A pushrod turns each of a small aircraft's two control surfaces by a lever on its underside. That lever is the part wanted, 4,000 a year.

Measure from the hinge line: aft, and down.

- Pushrod's pin: 2 mm, directly below the hinge and 26 down. Its fork has a slot of 2.8 mm and snaps over the lever from both sides.
- Underside of the surface: a flat seat 12.3 down. The surface is soft foam.
- A 5 mm carbon tube lies in that seat, level with it, 13 aft. The lever should pass its torque into this tube.
- Two bosses with pilot holes come through the foam to the seat, 21.5 aft and 20 apart along the hinge, for 2.2 mm tapping screws.
- The first 9 mm behind the hinge must stay free at the seat, for the gap and bevel.
- Force in the pushrod: up to 23 N either way, with the servo stalled at the end of its travel.
- Swing ±20°, outdoors.

Up to 23 N, a snap-on fork and 4,000 a year point to nylon: PA6, injection moulded, tough and with a good surface for a steel or nylon pin.

The foot can only start 9 mm behind the hinge, but the pin belongs straight below it, so that up and down travel stay equal. The blade therefore leans forward from foot to eye. It is 2.5 mm thick, which leaves the fork 0.15 mm on each side. At its root it is 14.5 mm long: 23 N x 11 mm over 88 mm³ gives 3 MPa. The eye is 7 mm across, with a 2.2 mm hole.

The foot, 16 x 32 x 2.5 mm, spreads the load on the foam and lies across the carbon tube. Its two 2.4 mm screw holes sit behind the tube.

A flat foot would touch the round tube along one line and couldn't turn it: 23 N x 16.2 mm = 370 N mm about the tube's axis would go into the soft foam. The foot therefore carries a half-round cradle, 7.5 mm wide, 30 mm long and 2.4 mm high, which ends just short of the tube's axis and so slips on from below. Its 5.1 mm groove is roughened and glued to the tube with epoxy, while the two screws hold the foot. The bond of 230 mm² bears 370 N mm / (2.5 mm x 230 mm²) = 0.64 MPa, and epoxy on roughened nylon holds a few. Once glued, the lever can't be changed without its surface.

The foam needs a recess for the cradle, which is asked of the surface's designer: 7.7 mm wide, 30.2 mm long and 2.5 mm deep from the seat, centred on the tube and on the blade.

The mould parts in the blade's middle plane, with side pins for the two screw holes, and the foot tapers by 0.6° to both sides of it, all but its seat, which has no taper and must be formed by the slide that carries the pins. That slide also forms the cradle, which tapers by 0.6° toward its top.

The part in CadQuery (millimetres):

```python
"""Horn. Its origin lies 10.8 below the hinge line; x points forward and z up, so aft and down are negative."""

import cadquery as cq

HINGE_Z = 10.8
HORN_R = 26
HORN_U = -17
HORN_SEAT = -1.5
HORN_FOOT = (16, 32)
HORN_THICK = 2.5
HORN_DRAFT = 0.6
HORN_SCREW_V = 10
HORN_SCREW_U, HORN_SCREW_HOLE = -21.5, 2.4
PIN_D, PIN_PLAY = 2, 0.2
STIFFENER_U, STIFFENER_D = -13, 5  # the carbon tube, level with the seat
CRADLE, CRADLE_GROOVE = (7.5, 30, 2.4), 5.1  # glued to the tube, to turn it; it ends short of the tube's axis
HORN_Z = HINGE_Z - HORN_R


def horn_screws():
    return [(HORN_SCREW_U, way * HORN_SCREW_V) for way in (1, -1)]


rear, front = HORN_U - HORN_FOOT[0] / 2, HORN_U + HORN_FOOT[0] / 2
sole = HORN_SEAT - HORN_THICK
seat = cq.Workplane("XY", origin=(0, 0, HORN_SEAT))

foot = (
    cq.Workplane("XZ")
    .center(HORN_U, HORN_SEAT)
    .rect(HORN_FOOT[0], 2 * HORN_THICK)
    .extrude(HORN_FOOT[1] / 2, both=True, taper=HORN_DRAFT)
    .cut(seat.center(HORN_U, 0).rect(2 * HORN_FOOT[0], 2 * HORN_FOOT[1]).extrude(2 * HORN_THICK))
    .cut(seat.pushPoints(horn_screws()).circle(HORN_SCREW_HOLE / 2).extrude(-2 * HORN_THICK))
)

arm = (
    cq.Workplane("XZ")
    .polyline([
        (0, HORN_Z - 3),
        (HORN_U + 1, HORN_Z),
        (rear + 1, sole),
        (rear + 1, HORN_SEAT),
        (front - 0.5, HORN_SEAT),
        (front - 0.5, sole - 2),
        (2, HORN_Z + 2),
    ])
    .close()
    .extrude(HORN_THICK / 2, both=True)
    .union(cq.Workplane("XZ").center(0, HORN_Z).circle(3.5).extrude(HORN_THICK / 2, both=True))
    .cut(cq.Workplane("XZ").center(0, HORN_Z).circle((PIN_D + PIN_PLAY) / 2).extrude(HORN_THICK, both=True))
)

cradle = seat.center(STIFFENER_U, 0).rect(*CRADLE[:2]).extrude(CRADLE[2], taper=HORN_DRAFT)
groove = (
    cq.Workplane("XZ")
    .center(STIFFENER_U, HORN_SEAT + STIFFENER_D / 2)
    .circle(CRADLE_GROOVE / 2)
    .extrude(HORN_FOOT[1] / 2 + 1, both=True)
)

result = foot.union(arm).union(cradle).cut(groove)
```
